Three ports of a coater sit one over another in a recess at its rear. One bracket lines it and holds them; 40 a year.

Datum: the plane that the ports bear on (x 0, rearward), the centre line, the base's top (z 0), in mm.
- Exhaust, z 143: body 52, flange 78, four M4 screws on radius 33.5 at 45°.
- Drain, z 76: body 26, flange 54, four M4 on radius 21 at 45°.
- Liquid trap, 62 wide, 54 deep, top at z 47: M4 threads at y ±26, fittings 16.2 across at y ±11, all z 38.
- Level sensor: M12x1, z 17.
- Base: M5 threads at x -24, y ±29; open behind x 0, where the trap's cup drops out; a tray begins at x -40.
- Rear panel: inner face x 54.5, opening y ±43, up to z 186.

Exhaust and drain go on from the rear. Hoses get tugged, and solvent drips.

One laser-cut blank of 3 mm S235, folded four times, gives back, two sides, roof and foot. Steel of that thickness stands tugs on the hoses and gives the level sensor's M12x1 thread three turns.

The recess is 86 wide inside, to match the rear panel's opening. The exhaust's 78 flange just fits: the R3 bends leave 80 flat, 1 mm to spare each side. At 54.5 deep it takes the whole trap and ends at the rear panel.

The foot turns forward, because the base is open under the recess and the cup drops out there. It is 36 long, 4 short of the tray. The recess has no floor, so drips fall through, but those that land on the trap could get into the cabinet: its top is level with the top of the holes for its fittings, with no overlap. So a 2 mm bead of solvent-proof sealant closes the joint between trap and back, along the trap's top and both sides. It goes on before the drain, whose flange ends 2 mm above the trap.

Exhaust and drain pass holes 0.5 wider than their bodies. Round them lie eight 5.4 holes for pressed-in M4 nuts, as nobody can hold a nut behind the back. Two 18 holes clear the trap's fittings. Powder coat keeps off rust, with thread, nut seats and the foot's underside masked: bare metal on the earthed base earths the bracket.

CAD program (OpenSCAD, mm):

```openscad
// Port bracket. Lines the rear recess: its back lies on x = 0, its foot on z = 0.
// Powder-coated, but for the sensor's thread, the nut seats and the foot's underside, which earths it.

$fn = 96;

CLEAR_4 = 4.5;
CLEAR_5 = 5.5;
CLINCH_4 = 5.4;  // shank
HALF = 356;
WALL_Z0 = 25;
SHEET = 1.5;
REAR = HALF - SHEET;
BRACKET_T = 3;
BRACKET_RELIEF = 6.5;
EXHAUST_Z = 168;
EXHAUST_COLLAR_D = 52;
HOSE_D = 25;
PORT_HALF = 43;
PORT_X = 300;
DRAIN_Z = 101;  // the recess holds exhaust, drain and liquid trap, one over the other
PORT_TOP = EXHAUST_Z + PORT_HALF;
EXHAUST_SCREW_R = 33.5;
DRAIN_SCREW_R = 21;
PORT_SCREWS = [for (y = [-29, 29]) [-24, y]];
TRAP_Z = 49;
TRAP_PORT_Y = 11;
TRAP_PORT_Z = 14;
TRAP_PORT_HOLE = 18;
TRAP_SCREW_Y = 26;
LEVEL_Z = 42;
SENSOR_D = 12;

depth = REAR - PORT_X;
top = PORT_TOP - WALL_Z0;
side = PORT_HALF + BRACKET_T;
relief = BRACKET_RELIEF;
eps = 0.01;

function polar(radius, angle) = radius * [cos(angle), sin(angle)];
function ring(radius, count, start = 0) =
    [for (k = [0 : count - 1]) polar(radius, start + 360 * k / count)];

function unit(v) = v / norm(v);
function left(v) = [-v.y, v.x];

// A square corner at p, between the ways a and b, rounded by r.
function corner(p, a, b, r) =
    r == 0 ? [p] :
    let (steps = $fn / 4)
    [for (k = [0 : steps])
        let (s = 90 * k / steps)
        p + r * (b - a) - r * (b * cos(s) - a * sin(s))];

// The section of a sheet with square bends that lies left of the path. The inside radius is t.
module folded(path, t) {
    last = len(path) - 1;
    ways = [for (i = [0 : last - 1]) unit(path[i + 1] - path[i])];
    near = [for (i = [0 : last])
        let (a = ways[max(i - 1, 0)], b = ways[min(i, last - 1)], turn = cross(a, b))
        each corner(path[i], a, b, turn == 0 ? 0 : turn > 0 ? 2 * t : t)];
    far = [for (i = [0 : last])
        let (a = ways[max(i - 1, 0)], b = ways[min(i, last - 1)], turn = cross(a, b),
             q = path[i] + left(a + b) * t / (1 + a * b))
        each corner(q, a, b, turn == 0 ? 0 : turn < 0 ? 2 * t : t)];
    polygon(concat(near, [for (i = [len(far) - 1 : -1 : 0]) far[i]]));
}

// A hole through the back.
module drill_back(y, z, d) {
    translate([-BRACKET_T - eps, y, z])
        rotate([0, 90, 0])
            cylinder(h = BRACKET_T + 2 * eps, d = d);
}

// A hole through the foot.
module drill_foot(x, y, d) {
    translate([x, y, -eps])
        cylinder(h = BRACKET_T + 2 * eps, d = d);
}

difference() {
    union() {
        rotate([90, 0, 0])
            linear_extrude(height = 2 * (side - relief), center = true)
                folded([[-36, 0], [0, 0], [0, top], [depth, top]], BRACKET_T);
        translate([0, 0, relief])
            linear_extrude(height = top + BRACKET_T - 2 * relief)
                folded([[depth, side], [-BRACKET_T, side], [-BRACKET_T, -side], [depth, -side]], BRACKET_T);
    }

    // exhaust and drain, each with its ring of nuts
    for (port = [[EXHAUST_Z, EXHAUST_COLLAR_D, EXHAUST_SCREW_R],
                 [DRAIN_Z, HOSE_D + 1, DRAIN_SCREW_R]]) {
        drill_back(0, port[0] - WALL_Z0, port[1] + 0.5);
        for (p = ring(port[2], 4, 45))
            drill_back(p.x, port[0] - WALL_Z0 + p.y, CLINCH_4);
    }

    // liquid trap; its top is level with the top of the larger holes, so a bead of sealant closes the joint
    for (s = [-1, 1]) {
        drill_back(s * TRAP_PORT_Y, TRAP_Z - WALL_Z0 + TRAP_PORT_Z, TRAP_PORT_HOLE);
        drill_back(s * TRAP_SCREW_Y, TRAP_Z - WALL_Z0 + TRAP_PORT_Z, CLEAR_4);
    }

    // level sensor
    drill_back(0, LEVEL_Z - WALL_Z0, SENSOR_D);

    for (p = PORT_SCREWS)
        drill_foot(p.x, p.y, CLEAR_5);
}
```
